On top of each side leg of a bed sits a seat for the bar that ties the two sides together. The leg is a 25 mm square steel tube ending 259.5 mm above the floor, and your part is welded to it. The bar is also 25 mm square, powder coated, and runs across the bed with its underside at 262 mm. An M8 bolt comes down through the bar on the leg's axis into a weld nut under your part; the nut has a 10.4 mm pilot. The bar mustn't twist on the leg. The back of the bed's side rail stands 15 mm outboard of the axis. Expect about 700 N downwards when someone kneels at the bed's edge. Two a bed: 40,000 a year.

The 2.5 mm between leg and bar sets the sheet thickness, and a U-shape stops the bar from twisting. It is DC01 steel, which folds and welds easily, bent with a 2 mm inside radius.

The inside is 26 mm wide: 1 mm of play, so that a coated bar still drops in. The cheeks stand 10 mm above the floor of the U, enough to hold the bar's sides. Their free corners are rounded to 3 mm.

Along the bar it is 25 mm long, the same as the leg, which keeps it 2.5 mm clear of the rail. A 10.5 mm hole in the middle locates the nut's pilot for projection welding. A progressive die makes the piece complete, and the thread is masked for coating.

The part in CadQuery (millimetres):

```python
"""Saddle. The leg's axis is z and its top, 259.5 above the floor, is z = 0; the bar runs along x."""

import cadquery as cq

WELD_NUT_HOLE = 10.5
TUBE = 25
SHEET, BEND_R, TIP_R = 2.5, 2, 3
HEEL_R = BEND_R + SHEET
SADDLE_W, SADDLE_H = TUBE + 1 + 2 * SHEET, 12.5  # outside; 1 of play for the coated tube


def round_tips(part):
    """Rounds the free corners at both ends of a pressing's flanges."""
    return part.edges("|Y and >Z").fillet(TIP_R)


length = TUBE
height = SADDLE_H

channel = (
    cq.Workplane("XY")
    .box(length, SADDLE_W, height, centered=(True, True, False))
    .edges("|X and <Z")
    .fillet(HEEL_R)
)
inside = (
    cq.Workplane("XY", origin=(0, 0, SHEET))
    .box(length, SADDLE_W - 2 * SHEET, height, centered=(True, True, False))
    .edges("|X and <Z")
    .fillet(BEND_R)
)

result = (
    round_tips(channel.cut(inside))
    .faces("<Z")
    .workplane(origin=(0, 0, 0))
    .hole(WELD_NUT_HOLE)
)
```
